Switchgear panels and their covers hang on two of these in each power cabinet, one at the left wall and one at the right, so 4,000 are needed a year. Heights are in mm above the floor.

- Free height at the wall: 890 to 1950.
- Panels and covers rest on a front face square to the wall. Their ears lie 23.5 to 48.5 from the wall, with M5 screws 33.5 from it, at 925, 975, 1025, 1075, 1475, 1525, 1575, 1625 and 1775.
- There is no access behind the face once the panels are on.
- Wall fixings: 4 mm rivets, 14 behind the face, at 1105, 1300, 1505, 1715, 1865 and 1905.
- A fuse pulled by hand loads a panel with 300 N, shared by its four screws.
- Loose cables nearby need places to be tied.

An angle is enough: a 28 mm leg on the wall and a 45 mm leg as the front face. At an even share, each screw takes 75 N at 33.5 mm from the wall, or 2.5 N·m. Over a 50 mm strip of 2 mm sheet that is 2,500 / 33 = 75 MPa at the fold; 1.5 mm would nearly double it. A pull on the outermost fuse puts about 195 N on the nearest screw, which is to be tested.

Left and right need not be two parts. I make every hole pattern symmetric about mid-length, so the same piece, turned end for end, fits the other wall. That costs six extra rivet holes, twelve in place of six, and saves a part number for the bare sheet.

The screws all fall on a 50 mm pitch, so the front leg has 21 equal 6.4 mm holes. Those in use get pressed-in M5 nuts, and the spare ones take cable ties. The nine in use are not symmetric, so the nuts make a left and a right piece, to be marked at the press. The part is DC01, 1,040 mm long, punched on the turret, folded, and coated with the shell.

The part in FreeCAD (millimetres):

```python
"""Upright, as it stands at the left wall. One piece for both sides: its holes are symmetric about its middle.

x = 0 at the wall, y = 0 at the front face, and z = 0 at mid-length, 1425 mm above the floor.
"""

import FreeCAD as App
import Part
from FreeCAD import Vector

WIDTH = 600
T = 1.5
PLATE = 2
OUTSIDE = WIDTH / 2
INSIDE = OUTSIDE - T
SIDES = (-1, 1)
CLINCH = {3: 4.2, 5: 6.4, 6: 8.7, 8: 10.5, 10: 14}  # holes for self-clinching nuts
UPRIGHT_Y, UPRIGHT_Z, UPRIGHT_L, UPRIGHT_RIVET_Y = 208, 1425, 1040, 222
UPRIGHT_RIVETS = (1105, 1300, 1505, 1715, 1865, 1905)
PANEL_SCREW_X = 265
PANEL_PITCH = 50

# An angle of sheet, bent at an inside radius of its thickness
z0 = -UPRIGHT_L / 2
bend = Vector(2 * PLATE, 2 * PLATE, z0)
front = Part.makePolygon([
    Vector(2 * PLATE, 0, z0),
    Vector(45, 0, z0),
    Vector(45, PLATE, z0),
    Vector(2 * PLATE, PLATE, z0),
])
inner = Part.makeCircle(PLATE, bend, Vector(0, 0, 1), 180, 270)
side = Part.makePolygon([
    Vector(PLATE, 2 * PLATE, z0),
    Vector(PLATE, 28, z0),
    Vector(0, 28, z0),
    Vector(0, 2 * PLATE, z0),
])
outer = Part.makeCircle(2 * PLATE, bend, Vector(0, 0, 1), 180, 270)
profile = Part.Wire(front.Edges + [inner] + side.Edges + [outer])
upright = Part.Face(profile).extrude(Vector(0, 0, UPRIGHT_L))

rivets = [
    Part.makeCylinder(4.2 / 2, PLATE, Vector(0, UPRIGHT_RIVET_Y - UPRIGHT_Y, s * (z - UPRIGHT_Z)), Vector(1, 0, 0))
    for z in UPRIGHT_RIVETS
    for s in SIDES
]
upright = upright.cut(rivets)

screws = [
    Part.makeCylinder(CLINCH[5] / 2, PLATE, Vector(INSIDE - PANEL_SCREW_X, 0, k * PANEL_PITCH), Vector(0, 1, 0))
    for k in range(-10, 11)
]  # the spare ones take cable ties
upright = upright.cut(screws)

result = upright
Part.show(result)
```
